This bracket closes the rear of a servo motor, carries its rear bearing and takes the power connector. Datum: front joint face on the axis, z rearward, y toward the connector. "×4" means quarter turns.

- Frame: 116.06 mm bore, free for 4 mm, with a 1.5 mm O-ring in a recess at its mouth, 120 mm across, which the joint face closes; M6 threads at (−33, 58.5) ×4.
- Bearing 20 × 47 × 14, front face at z = 13.5, free to slide, with a spring in 2 mm behind it; 333 N radial.
- Winding and ring board: 62 mm inside, 109.5 outside, to z = 15. A plug 17 mm wide enters its header along −y, between z = 11 and 18.5.
- Connector: 34.9 mm flange, M3 on a 27 mm square. Its leads stow beneath; one ends in an M4 earth terminal.
- Encoder at z = 36.5: spigot 74.96 × 2.5 with a 1.5 mm O-ring; M3 screws at (25, 40) ×4 and ±(16.5, 40.3), 5 mm deep; 4 mm dowel at (−40.3, 16.5).
- IP67; 20,000 yearly.

Pockets, bearing hub and cooling fins in one sealed piece point to die-cast A380, with the joint faces and bores turned afterwards. A slide forms the connector's pocket, 28 mm square, in a pad that rises to 80.5 mm from the axis. The leads coil in it. A window of 21 × 10 mm in its floor passes the plug, and a small boss beside it is faced bare for the earth screw.

The bearing slides in a 47.015 mm seat inside a hub of 27.5 mm radius, with the spring's 2 mm left behind it. The spigot is 116.05 mm, a close fit in the frame.

Behind the encoder joint the metal is 7 mm thick, but the M3 holes go 8.5 mm deep with their drill points. Without bosses inside they would break into the sealed room. Ribs tie the bosses of the four outer screws to the hub. Fins 2.9 mm thick at 6.1 mm pitch add cooling surface and run along the die's pull.

The part in FreeCAD (millimetres):

```python
"""Rear bracket."""

from math import atan2, cos, degrees, hypot, radians, sin, sqrt, tan

import FreeCAD as App
import Part
from FreeCAD import Vector

REAR_L = 36.5
STOCK, DRAFT, CORE_DRAFT = 0.5, 1, 2                # die castings: machining stock, outer and inner draft
BARREL_R, CHANNEL_R = 61.5, 64                      # the frame between its lugs, and in its corners
LUG_TOP, LUG_IN, LUG_OUT = 64.5, 25.5, 38
BOLT_AT = (33, 58.5)                                # M6, in one lug of each side, from both ends
BOLT_HOLE = 6.6
SPIGOT_L = 2.8
SPIGOT_WALL = 2.2
GLAND_DEPTH = 1.15
GLAND_W = 2
COLLAR_L, REAR_LUG_L, REAR_BODY_L, REAR_WALL = 4, 10.5, 33, 3.5
REAR_BODY_R, FIN_TIP_R, FIN_PITCH, FIN_T = 60.8, 64.6, 6.1, 2.9
FIN_PLACES = range(-4, 7)                           # across each side, stopping short of the bolt
POWER_PAD, POWER_PAD_TOP = 34.5, 80.5
POWER_POCKET_D, POWER_FLOOR = 28, 59
WINDOW_W, WINDOW_L, WINDOW_R, WINDOW_AT = 21, 10, 2.5, 14.8   # way of the phase plug
EARTH_AT, EARTH_BOSS_D, EARTH_BOSS_H = 25, 8.4, 0.5   # seat of the M4 earth screw on the pocket's floor, faced and left bare
EARTH_TOP = POWER_FLOOR + EARTH_BOSS_H
POWER_FLARE, POWER_BLEND_R = 1.5, 6                 # from the pad's sides into the first fins
NECK_R, NECK_PILOT_D, NECK_PILOT_L = 42, 75, 2.5
EAR_TOP, EAR_IN, EAR_OUT = 44.5, 11, 28.5
COVER_SCREW_AT = (25, 40)
BASE_FIX_AT = (16.5, 40.3)
DOWEL_D = 4
DOWEL_DEPTH = 4.5
DOWEL_GRIP = 0.02
POWER_HOLES = 27
STATOR_D = 116
FRAME_GROWTH, FRAME_PLAY = 0.06, 0.01
REAR_BEARING = (20, 47, 14)
SEAT_PLAY = 0.015
REAR_HUB_R, REAR_HUB_L, REAR_SHAFT_HOLE = 27.5, 17, 30


def turn(point, angle):
    """A point (with its corner radius, if it has one) turned about the origin."""
    a = radians(angle)
    return (point[0] * cos(a) - point[1] * sin(a), point[0] * sin(a) + point[1] * cos(a), *point[2:])


def around(points, count):
    """The points repeated at even angles about the origin."""
    return [turn(p, k * 360 / count) for k in range(count) for p in points]


def quarters(shape, start=0):
    """Four copies of the shape at even angles about the axis."""
    return [shape.rotated(Vector(0, 0, 0), Vector(0, 0, 1), start + k * 90) for k in range(4)]


def lean(length, angle):
    return length * tan(radians(angle))


def left(direction):
    return Vector(-direction.y, direction.x, 0)


def outline(corners, ring=False):
    """The sides of a profile, as (start, end) or (start, middle, end); a corner is (x, y) or (x, y, radius).

    In a ring every fourth side is an arc about the origin."""
    points = [Vector(c[0], c[1], 0) for c in corners]
    count = len(points)
    bends = []
    for k, p in enumerate(points):
        radius = corners[k][2] if len(corners[k]) > 2 else 0
        u = (p - points[k - 1]).normalize()
        v = (points[(k + 1) % count] - p).normalize()
        m, n = left(u), left(v)
        if ring and k % 4 in (0, 3):
            # between a straight side and an arc
            normal, away = (n, v) if k % 4 == 0 else (m, u * -1)
            q = p - normal * radius
            along = q.dot(away)
            center = q + away * (sqrt(along ** 2 - q.dot(q) + (p.Length + radius) ** 2) - along)
            inward = center * (-1 / center.Length)
            m, n = (inward, n) if k % 4 == 0 else (m, inward)
            way = -1
        else:
            way = 1 if u.cross(v).z > 0 else -1
            center = p + (m + n) * (way * radius / (1 + m.dot(n)))
        reach = way * radius
        bends.append((center - m * reach, center - (m + n).normalize() * reach, center - n * reach))
    sides = []
    for k, (start, middle, end) in enumerate(bends):
        if len(corners[k]) > 2:
            if k and (start - bends[k - 1][2]).Length < 1e-6:
                sides[-1] = (sides[-1][0], start, end)      # two corners that make one round end
            else:
                sides.append((start, middle, end))
        following = bends[(k + 1) % count][0]
        if ring and k % 4 == 3:
            sides.append((end, (end + following).normalize() * points[k].Length, following))
        elif (following - end).Length > 1e-6:
            sides.append((end, following))
    return sides


def edge(points):
    curve = Part.Arc(*points) if len(points) == 3 else Part.LineSegment(*points)
    return curve.toShape()


def wire(sides, z=0):
    return Part.Wire([edge([p + Vector(0, 0, z) for p in side]) for side in sides])


def inset(sides, distance):
    """The sides of a counterclockwise profile moved inward."""
    edges = [edge(side) for side in sides]
    corners = []
    for before, after in zip(edges[-1:] + edges[:-1], edges):
        m = left(before.tangentAt(before.LastParameter))
        n = left(after.tangentAt(after.FirstParameter))
        corners.append(after.valueAt(after.FirstParameter) + (m + n) * (distance / (1 + m.dot(n))))
    moved = []
    for e, side, start, end in zip(edges, sides, corners, corners[1:] + corners[:1]):
        if len(side) == 3:
            half = (e.FirstParameter + e.LastParameter) / 2
            moved.append((start, e.valueAt(half) + left(e.tangentAt(half)) * distance, end))
        else:
            moved.append((start, end))
    return moved


def drafted(sides, z, height, angle):
    """The profile drawn up (or down) from z, with its sides leaning in by the angle."""
    end = inset(sides, lean(abs(height), angle))
    return Part.makeLoft([wire(sides, z), wire(end, z + height)], True, True)


def drafted_disc(diameter, z, height, angle):
    """A disc drawn up (or down) from z, with its side leaning in by the angle."""
    r = diameter / 2
    return Part.makeCone(r, r - lean(abs(height), angle), abs(height), Vector(0, 0, z), Vector(0, 0, height))


def revolved(corners):
    """Half a section through the axis, revolved; a corner is (r, z) or (r, z, radius)."""
    edges = [edge([Vector(p.x, 0, p.y) for p in side]) for side in outline(corners)]
    solid = Part.Face(Part.Wire(edges)).revolve(Vector(0, 0, 0), Vector(0, 0, 1), 360)
    if solid.Volume < 0:
        solid.reverse()
    return solid


def radial(shape, x, y, z):
    """The shape set to look outward along y, as the receptacles' pads do."""
    place = App.Placement(Vector(x, y, z), App.Rotation(Vector(1, 0, 0), -90))
    return shape.transformed(place.toMatrix())


def barrel_outline(grow=0, top=LUG_TOP):
    """The frame's outline: a barrel with two lugs to a side and a bolt channel in each corner."""
    barrel, channel, inner, outer = BARREL_R + grow, CHANNEL_R + grow, LUG_IN - grow, LUG_OUT + grow
    foot, root = sqrt(barrel ** 2 - inner ** 2), sqrt(channel ** 2 - outer ** 2)
    side = [(outer, root, 1), (outer, top, 0.8), (inner, top, 0.8), (inner, foot, 3),
            (-inner, foot, 3), (-inner, top, 0.8), (-outer, top, 0.8), (-outer, root, 1)]
    return outline(around(side, 4), ring=True)


def neck_outline():
    """The outline that rear bracket, encoder base and cover share: a circle with four screw ears."""
    ear = [(EAR_OUT, sqrt(NECK_R ** 2 - EAR_OUT ** 2), 1), (EAR_OUT, EAR_TOP, 2.5),
           (EAR_IN + 2, EAR_TOP, 2), (EAR_IN, sqrt(NECK_R ** 2 - EAR_IN ** 2), 1)]
    return outline(around(ear, 4), ring=True)


def fin_outline():
    """The barrel of the rear bracket with its fins."""
    side = []
    for k in reversed(FIN_PLACES):
        x = k * FIN_PITCH
        right, near = x + FIN_T / 2, x - FIN_T / 2
        tip = sqrt((FIN_TIP_R - FIN_T / 2) ** 2 - x ** 2) + FIN_T / 2
        side += [(right, sqrt(REAR_BODY_R ** 2 - right ** 2), 0.6), (right, tip, FIN_T / 2),
                 (near, tip, FIN_T / 2), (near, sqrt(REAR_BODY_R ** 2 - near ** 2), 0.6)]
    return outline(around(side, 4), ring=True)


def pad(width, height, radius):
    x, y = width / 2, height / 2
    return outline([(x, -y, radius), (x, y, radius), (-x, y, radius), (-x, -y, radius)])


def tapped_hole(d, pitch, thread, drilled):
    """A blind tapped hole that enters along -z: thread, tap drill and drill point."""
    core = (d - pitch) / 2
    return revolved([(0, 1), (d / 2, 1), (d / 2, -thread), (core, -thread), (core, -drilled),
                     (0, -drilled - lean(core, 20))])


def dowel_hole():
    """The dowel's blind hole, which enters along -z: lead-in, reamed seat, drill and drill point."""
    seat, core = (DOWEL_D - DOWEL_GRIP) / 2, DOWEL_DRILL / 2
    return revolved([(0, 0), (seat + 0.3, 0), (seat, -0.3), (seat, -DOWEL_REAMED), (core, -DOWEL_REAMED), (core, -DOWEL_DRILLED),
                     (0, -DOWEL_DRILLED - lean(core, 20))])


def cored_hole(drill, start, end):
    """The room of a die's tapered pin from z = start to end, for a hole that is drilled later."""
    return drafted_disc(drill - 0.7, start, end - start, CORE_DRAFT)


def square(pitch):
    return around([(pitch / 2, pitch / 2)], 4)


FRONT_BOLTS = around([BOLT_AT], 4)
REAR_BOLTS = [(-x, y) for x, y in FRONT_BOLTS]
COVER_SCREWS = around([COVER_SCREW_AT], 4)
BASE_FIXINGS = around([BASE_FIX_AT], 4)[:3]
BASE_SCREWS, DOWEL_AT = BASE_FIXINGS[::2], BASE_FIXINGS[1]
COVER_TAP = (3, 0.5, 6.5, 8)
POWER_TAP = (3, 0.5, 7.5, 9)
EARTH_TAP = (4, 0.7, 7.5, 9.5)
DOWEL_DRILL, DOWEL_REAMED, DOWEL_DRILLED = 3.8, DOWEL_DEPTH + 1, DOWEL_DEPTH + 2
REAR_SPIGOT_R = (STATOR_D + FRAME_GROWTH - FRAME_PLAY) / 2
REAR_SEAT_R = (REAR_BEARING[1] + SEAT_PLAY) / 2
RIB_T = 3.5
LUG_CORE_L = 7
BOLT_CORE_W = 4.4
REAR_BOLT_CORE = (-30.8, 54.5)


def bolt_core(bolt, end):
    """A narrow slot from a bolt's hole into the root of its lug; the bolt's head bears on solid metal beside it."""
    a, b = Vector(bolt[0], bolt[1], 0), Vector(end[0], end[1], 0)
    along = (b - a).normalize() * (BOLT_CORE_W / 2)
    across = left(along)
    return [(a - across, b - across), (b - across, b + along, b + across),
            (b + across, a + across), (a + across, a - along, a - across)]


def gland(r, z, way):
    """An O-ring's recess in the mouth of a bore of radius r at z; the bore runs on along way."""
    return [(r + GLAND_W, z), (r + GLAND_W, z + way * GLAND_DEPTH), (r + 0.3, z + way * GLAND_DEPTH), (r, z + way * (GLAND_DEPTH + 0.3))]


REAR_FLOOR = REAR_BODY_L - REAR_WALL
POWER_AT = POWER_PAD / 2
POWER_SCREWS = [(x, POWER_AT + z) for x, z in square(POWER_HOLES)]


def power_pocket():
    """What the die's slide takes out of the power receptacle's pad: the pocket, less the earth screw's boss, and the plug's window."""
    top = POWER_PAD_TOP + 2
    depth = top - POWER_FLOOR
    pocket = drafted(pad(POWER_POCKET_D, POWER_POCKET_D, 9), 0, -depth, 1.5)
    pocket = pocket.makeFillet(1, [e for e in pocket.Edges if abs(e.CenterOfMass.z + depth) < 1e-3])
    pocket = radial(pocket, 0, top, POWER_AT)
    boss = drafted_disc(EARTH_BOSS_D, 0, EARTH_BOSS_H + STOCK, 5)
    pocket = pocket.cut(radial(boss, 0, POWER_FLOOR, EARTH_AT))
    window = drafted(pad(WINDOW_W, WINDOW_L, WINDOW_R), 0, -11, CORE_DRAFT)
    return pocket.fuse(radial(window, 0, POWER_FLOOR + 1, WINDOW_AT)).removeSplitter()


def rear_casting():
    """The rear bracket as it leaves the die, before the slide's pocket."""
    parting, lip = -STOCK, -SPIGOT_L - STOCK
    room = REAR_SPIGOT_R - SPIGOT_WALL + 0.4
    # finned barrel; the fins' ends are rounded off
    casting = drafted(fin_outline(), parting, REAR_BODY_L - parting, DRAFT)
    casting = casting.cut(revolved([(FIN_TIP_R + 0.6, REAR_BODY_L - 5), (FIN_TIP_R + 2, REAR_BODY_L + 1), (FIN_TIP_R - 4.8, REAR_BODY_L + 1),
                                    (FIN_TIP_R - 1, REAR_BODY_L - 0.8, 2.5)]))
    # collar in the frame's outline, and the four bolt lugs
    collar = drafted(barrel_outline(0.3, LUG_TOP + 0.3), parting, COLLAR_L - parting, DRAFT)
    casting = casting.fuse(collar).removeSplitter()
    lug = [(-LUG_OUT - 0.3, 40), (-LUG_IN + 0.3, 40), (-LUG_IN + 0.3, LUG_TOP + 0.3, 0.8), (-LUG_OUT - 0.3, LUG_TOP + 0.3, 0.8)]
    casting = casting.fuse(quarters(drafted(outline(lug), parting, REAR_LUG_L - parting, DRAFT))).removeSplitter()
    # pad of the power receptacle, whose sides sweep out into the fins
    half, top = POWER_PAD / 2 + 0.6, POWER_PAD_TOP + STOCK + 0.5
    side = [(half + POWER_FLARE, 50), (half + POWER_FLARE, REAR_BODY_R + 0.4), (half, FIN_TIP_R, POWER_BLEND_R), (half, top, 1)]
    power_pad = outline([*side, *[(-p[0], *p[1:]) for p in side[::-1]]])
    casting = casting.fuse(drafted(power_pad, parting, POWER_PAD - parting, DRAFT)).removeSplitter()
    # boss for the encoder, and the spigot
    neck = drafted(neck_outline(), REAR_BODY_L, REAR_L - REAR_BODY_L + STOCK, DRAFT)
    spigot = drafted_disc(2 * (REAR_SPIGOT_R + STOCK + 0.1), parting, lip - parting, CORE_DRAFT)
    casting = casting.fuse([neck, spigot]).removeSplitter()
    casting = casting.cut(drafted_disc(NECK_PILOT_D - 2 * STOCK, REAR_L + 1, REAR_BODY_L - REAR_L - 1, CORE_DRAFT))
    # room for coil ends and board, round the bearing's hub
    hub_end, seat = REAR_FLOOR - REAR_HUB_L - STOCK, REAR_BEARING[1] / 2
    casting = casting.cut(revolved([
        (0, lip - 1), (room, lip - 1), (room - lean(REAR_FLOOR - lip, 1.5), REAR_FLOOR, 2), (REAR_HUB_R + 0.6, REAR_FLOOR, 2),
        (REAR_HUB_R, hub_end), (seat - 0.3, hub_end), (seat - 0.8, REAR_FLOOR - STOCK), (REAR_SHAFT_HOLE / 2 - 0.5, REAR_FLOOR - STOCK),
        (REAR_SHAFT_HOLE / 2 - 0.8, REAR_BODY_L + 1), (0, REAR_BODY_L + 1)])).removeSplitter()
    # a rib and a boss behind each cover screw, bosses behind the base's screws and dowel, and a pad behind the earth screw
    rib = [(REAR_HUB_R - 1, -RIB_T / 2), (room + 1, -RIB_T / 2), (room + 1, RIB_T / 2), (REAR_HUB_R - 1, RIB_T / 2)]
    inside = REAR_FLOOR + 1
    backing = quarters(drafted(outline(rib), inside, -4, CORE_DRAFT), degrees(atan2(*COVER_SCREW_AT[::-1])))
    backing += [drafted_disc(7, inside, -4.5, CORE_DRAFT).translated(Vector(x, y, 0)) for x, y in COVER_SCREWS]
    backing += [drafted_disc(6.5, inside, -3.5, CORE_DRAFT).translated(Vector(x, y, 0)) for x, y in BASE_FIXINGS]
    backing.append(drafted(pad(8, 9, 2), inside, EARTH_AT - 4 - inside, CORE_DRAFT).translated(Vector(0, 52, 0)))
    casting = casting.fuse(backing).removeSplitter()
    # cored bolt holes and lugs
    casting = casting.cut([cored_hole(BOLT_HOLE, parting - 0.5, REAR_LUG_L - 1.5).translated(Vector(x, y, 0)) for x, y in REAR_BOLTS])
    core = drafted(bolt_core(REAR_BOLTS[0], REAR_BOLT_CORE), -1, LUG_CORE_L + 1, CORE_DRAFT)
    return casting.cut(quarters(core)).removeSplitter()


REAR_JOINT = [(POWER_PAD_TOP + 5, 0), (REAR_SPIGOT_R, 0), (REAR_SPIGOT_R, 0.4 - SPIGOT_L), (REAR_SPIGOT_R - 0.4, -SPIGOT_L)]
REAR_BEARING_BORE = [(REAR_BEARING[1] / 2 + 0.5, REAR_FLOOR - REAR_HUB_L), (REAR_SEAT_R, REAR_FLOOR - REAR_HUB_L + 0.5),
                     (REAR_SEAT_R, REAR_FLOOR), (REAR_SHAFT_HOLE / 2, REAR_FLOOR), (REAR_SHAFT_HOLE / 2, REAR_BODY_L + 1)]
REAR_PILOT_BORE = [*gland(NECK_PILOT_D / 2, REAR_L, -1), (NECK_PILOT_D / 2, REAR_L - NECK_PILOT_L - 0.4), (NECK_PILOT_D / 2 - 1, REAR_L - NECK_PILOT_L - 0.4)]
REAR_HUB_FACE_R, NECK_FACE_R = REAR_HUB_R + 1.5, 54

bracket = rear_casting().cut(power_pocket())
bracket = bracket.cut(revolved([
    *REAR_JOINT, (REAR_HUB_FACE_R, -SPIGOT_L), (REAR_HUB_FACE_R, REAR_BEARING_BORE[0][1]), *REAR_BEARING_BORE,
    *REAR_PILOT_BORE[::-1], (NECK_FACE_R, REAR_L), (NECK_FACE_R, 40), (0, 40), (0, -10), (REAR_JOINT[0][0], -10)]))
bracket = bracket.cut(Part.makeBox(50, 5, 50, Vector(-25, POWER_PAD_TOP, POWER_AT - 25)))
bracket = bracket.cut(Part.makeCylinder((EARTH_BOSS_D + 1) / 2, 5, Vector(0, EARTH_TOP, EARTH_AT), Vector(0, 1, 0)))
bracket = bracket.cut([Part.makeCylinder(BOLT_HOLE / 2, 60, Vector(x, y, -10)) for x, y in REAR_BOLTS])
bracket = bracket.cut([*(tapped_hole(*COVER_TAP).translated(Vector(x, y, REAR_L)) for x, y in COVER_SCREWS + BASE_SCREWS),
                       *(radial(tapped_hole(*POWER_TAP), x, POWER_PAD_TOP, z) for x, z in POWER_SCREWS),
                       radial(tapped_hole(*EARTH_TAP), 0, EARTH_TOP, EARTH_AT)])
bracket = bracket.cut(dowel_hole().translated(Vector(*DOWEL_AT, REAR_L)))

result = bracket.removeSplitter()
Part.show(result)
```
